- Closes the front of a tracked mower's frame and carries whatever is mounted there: a bumper in summer, a snow blade in winter.
- Datum: the machine's middle, the member's front face and its top face.
- Two frame rails, 30 wide and 50 high, butt against its rear face. They are centred 413 either side of the middle, with their tops level with the datum.
- The frame is 864 wide over its side plates; nothing may stand out beyond that.
- The implement's bracket comes with M8 bolts: four from the front, at ±50 and ±253, 19 below the top; three from above, at 0 and ±200, 20 behind the front face. They are undone twice a year, with no access from behind.
- Worst load: 4,600 N pushing backward at the middle, when both tracks drive against an obstacle.
- Outdoors, with wet grass and road salt.
- 400 a year.

The push bends the member between rails 826 mm apart: 4,600 × 0.826 / 4 = 950 N m. A closed tube suits this, and sawn stock needs no tooling. I take S235 tube, 40 × 50 with a 3 mm wall. The stress is about 165 MPa at the middle and about 180 at the front holes 50 mm beside it, below the yield of 235.

The 50 mm height matches the rails, so the welds run along level faces. The 40 mm depth puts the three upper bolts on the centre line of the top face, where their holes cost almost no bending strength.

Nobody can reach a nut inside the tube, so the seven threads are rivet nuts. Their holes are 11 mm, countersunk to 14, so that the heads lie flush and the bracket seats flat.

The tube is 860 mm long. That leaves 2 mm at each end for a welded cap within the 864. The outer edges of the ends are broken by 0.3 mm.

The part in FreeCAD (millimetres):

```python
"""Cross member. x = 0 is its right-hand end, 430 from the machine's middle; y = z = 0 is the middle of its section, and the front is toward -y."""

import FreeCAD as App
import Part
from FreeCAD import Vector

EDGE_BREAK = 0.3  # on cut edges that a hand meets, where the piece is too large to tumble
FRAME_TOP = 322
SIDE_X, SIDE_T = 428, 4  # inner face and thickness of the side plates
SIDE_OUT = SIDE_X + SIDE_T
RAIL = (30, 50, 2.5)  # width, height, wall
RAIL_Z = FRAME_TOP - RAIL[1] / 2
CROSS = (40, 50, 3)
CAP_T = 2
CROSS_HALF = SIDE_OUT - CAP_T
IMPLEMENT_FRONT, IMPLEMENT_TOP, IMPLEMENT_Z = (-253, -50, 50, 253), (-200, 0, 200), 303  # M8 bolts that hold the bumper, or a snow blade
RIVET_NUT_HOLE, RIVET_NUT_HEAD = 11, 14  # countersunk


def rounded_bar(w, h, radius, length):
    """Rectangular bar along x, with its long edges rounded."""
    bar = Part.makeBox(length, w, h, Vector(0, -w / 2, -h / 2))
    return bar.makeFillet(radius, [e for e in bar.Edges if abs(e.CenterOfMass.x - length / 2) < 0.01])


def box_tube(section, length):
    """Rectangular tube along x."""
    w, h, wall = section
    return rounded_bar(w, h, 2 * wall, length).cut(rounded_bar(w - 2 * wall, h - 2 * wall, wall, length))


def countersunk_hole(shape, point, direction):
    """Cut a 90 degree countersunk hole for a rivet nut through one wall."""
    sink = (RIVET_NUT_HEAD - RIVET_NUT_HOLE) / 2
    shape = shape.cut(Part.makeCylinder(RIVET_NUT_HOLE / 2, 2 * CROSS[2], point, direction))
    return shape.cut(Part.makeCone(RIVET_NUT_HEAD / 2, RIVET_NUT_HOLE / 2, sink, point, direction))


member = box_tube(CROSS, 2 * CROSS_HALF).Solids[0]
ends = [f for f in member.Faces if abs(f.CenterOfMass.x - CROSS_HALF) > CROSS_HALF - 0.01]
member = member.makeChamfer(EDGE_BREAK, [edge for end in ends for edge in end.OuterWire.Edges])
for x in IMPLEMENT_FRONT:
    member = countersunk_hole(member, Vector(CROSS_HALF + x, -CROSS[0] / 2, IMPLEMENT_Z - RAIL_Z), Vector(0, 1, 0))
for x in IMPLEMENT_TOP:
    member = countersunk_hole(member, Vector(CROSS_HALF + x, 0, CROSS[1] / 2), Vector(0, 0, -1))

result = member
Part.show(result)
```
